Job: a frame that keeps the drone's slender rear fuselage in shape and ties two lengthwise tubes to its skin. One per aircraft, 120 a year.

Position: rear face at x = -420. Heights are from the floor, y from the mid-plane. The fuselage outside is 137 wide there, from z = 198 to 349, with a 1.5 mm skin.

Neighbours:
- two 10 mm carbon tubes running through at y = ±22, z = 262
- a flat strip 24 wide and 0.5 thick, bonded inside the skin along keel and spine, which must pass
- a shelf ending against the front face, underside at z = 267, 3 thick, 64 wide
- servo and stop-button cables within y = ±30, z 290 to 310
- cooling air on its way to the tail

A 3 g landing puts about 160 N on the tail foot. Assume the tubes hand all of it to the skin here.

Air and cables want an open frame, while the tubes and the shelf want material at mid-height. So I keep a closed rim with one web across it, and open a window above and below.

It is laser-cut from 4 mm plywood. The web runs from z = 248 to 276, which leaves 9 mm of wood above and below each 10.2 mm tube hole and gives the shelf's end a face to bond to. With 80 N a tube, the bearing pressure is 80 / (10 × 4) = 2 MPa.

The upper window is 84 × 48 mm and takes the cables with room to spare. The lower one, 72 × 32 mm, is for air. Their corners have a 10 mm radius.

The edge stands 0.15 mm inside the skin for glue. At keel and spine it steps in a further 0.55 mm over a width of 25 mm, so the strips run through unbroken.

CAD program (CadQuery, mm):

```python
"""Boom bulkhead."""

import math
import cadquery as cq

GLUE = 0.15
SHELL = 1.5  # wall of the fuselage and of printed covers
FRAME = 4  # plywood bulkheads
HULL = ((-1052, 15, 241, 291, 266, 2.2), (-950, 26, 233, 297, 267, 2.3), (-820, 35, 224, 301, 264, 2.4), (-700, 44, 216, 316, 264, 2.5),
        (-550, 57, 206, 335, 266, 2.6), (-400, 70, 197, 351, 268, 2.7), (-240, 81, 187, 370, 272, 2.9), (-100, 86, 181, 391, 274, 3),
        (0, 86, 178, 395, 274, 3), (190, 83, 176, 374, 268, 3), (300, 74, 179, 354, 262, 2.8), (380, 62, 186, 334, 257, 2.6),
        (440, 48, 201, 311, 254, 2.3), (486, 31, 221, 283, 252, 2))
HULL_DRAFT = 3.5  # each half leans in from the keel and the spine
SEAM_STRIP = (24, 0.5)  # bridges keel and spine inside the two halves
BULKHEAD_X = -420  # rear face
LONGERON_D, LONGERON_Y, LONGERON_Z = 10, 22, 262


def span(size, middle=0):
    return middle - size / 2, middle + size / 2


def middle(limits):
    return (limits[0] + limits[1]) / 2


def window(y, z, r):
    """A rounded opening through the bulkhead."""
    return (
        cq.Workplane("YZ", origin=(BULKHEAD_X, middle(y), middle(z)))
        .rect(y[1] - y[0], z[1] - z[0])
        .extrude(FRAME)
        .edges("|X")
        .fillet(r)
    )


def eased(rows, x):
    """The row at x, on smooth curves through the given ones."""
    k = min(max(sum(row[0] <= x for row in rows) - 1, 0), len(rows) - 2)
    rate = lambda i: [(b - a) / (rows[i + 1][0] - rows[i][0]) for a, b in zip(rows[i], rows[i + 1])]
    slope = lambda i: [(p + q) / 2 for p, q in zip(rate(max(i - 1, 0)), rate(min(i, len(rows) - 2)))]
    h = rows[k + 1][0] - rows[k][0]
    t = (x - rows[k][0]) / h
    return [(1 + 2 * t) * (1 - t) ** 2 * a + t * (1 - t) ** 2 * h * p + t * t * (3 - 2 * t) * b + t * t * (t - 1) * h * q for a, b, p, q in zip(rows[k], rows[k + 1], slope(k), slope(k + 1))]


def on_body(x, angle):
    """A point of the left side, at an angle above the widest line, and the normal there."""
    def at(x, angle):
        _, half, low, high, mid, n = eased(HULL, x)
        c, s = math.cos(math.radians(angle)), math.sin(math.radians(angle))
        r = (abs(c) ** n + abs(s) ** n) ** (-1 / n)
        lean = math.tan(math.radians(HULL_DRAFT)) * half * r * c
        return cq.Vector(x, half * r * c, mid + ((high - mid if s > 0 else mid - low) - lean) * r * s)
    return at(x, angle), (at(x, angle + 0.2) - at(x, angle - 0.2)).cross(at(x + 0.5, angle) - at(x - 0.5, angle)).normalized()


def body_line(x, inset, side=1):
    """Half of the section at x, from keel to spine, lying inset inside the outer face."""
    def at(angle):
        p, n = on_body(x, angle)
        p = p - cq.Vector(0, n.y, n.z) * (inset / (n.y ** 2 + n.z ** 2))
        return cq.Vector(x, side * p.y * (abs(angle) < 90), p.z)
    points = [at(15 * k - 90) for k in range(13)]
    ends = [(at(-87) - points[0]).normalized() * (points[1] - points[0]).Length, (points[-1] - at(87)).normalized() * (points[-1] - points[-2]).Length]
    return cq.Edge.makeSpline(points, tangents=ends, parameters=list(range(13)), scale=False)


def body_section(x, inset):
    return cq.Wire.assembleEdges([body_line(x, inset), body_line(x, inset, -1)])


def outline(inset):
    """A plate that fills the hull at the bulkhead, less the inset."""
    return cq.Workplane("YZ", origin=(BULKHEAD_X, 0, 0)).add(body_section(BULKHEAD_X, inset)).toPending().extrude(FRAME)


windows = [(span(84), (276, 324)), (span(72), (216, 248))]

# for the seam strips
notches = (
    cq.Workplane("YZ", origin=(BULKHEAD_X, 0, 0))
    .rect(SEAM_STRIP[0] + 1, 900)
    .extrude(FRAME)
    .cut(outline(SHELL + GLUE + SEAM_STRIP[1] + 0.05))
)
longeron_holes = (
    cq.Workplane("YZ", origin=(BULKHEAD_X, 0, 0))
    .pushPoints([(y, LONGERON_Z) for y in (-LONGERON_Y, LONGERON_Y)])
    .circle((LONGERON_D + 0.2) / 2)
    .extrude(FRAME)
)

frame = outline(SHELL + GLUE).cut(notches)
for y, z in windows:
    frame = frame.cut(window(y, z, 10))
frame = frame.cut(longeron_holes)

result = frame
```
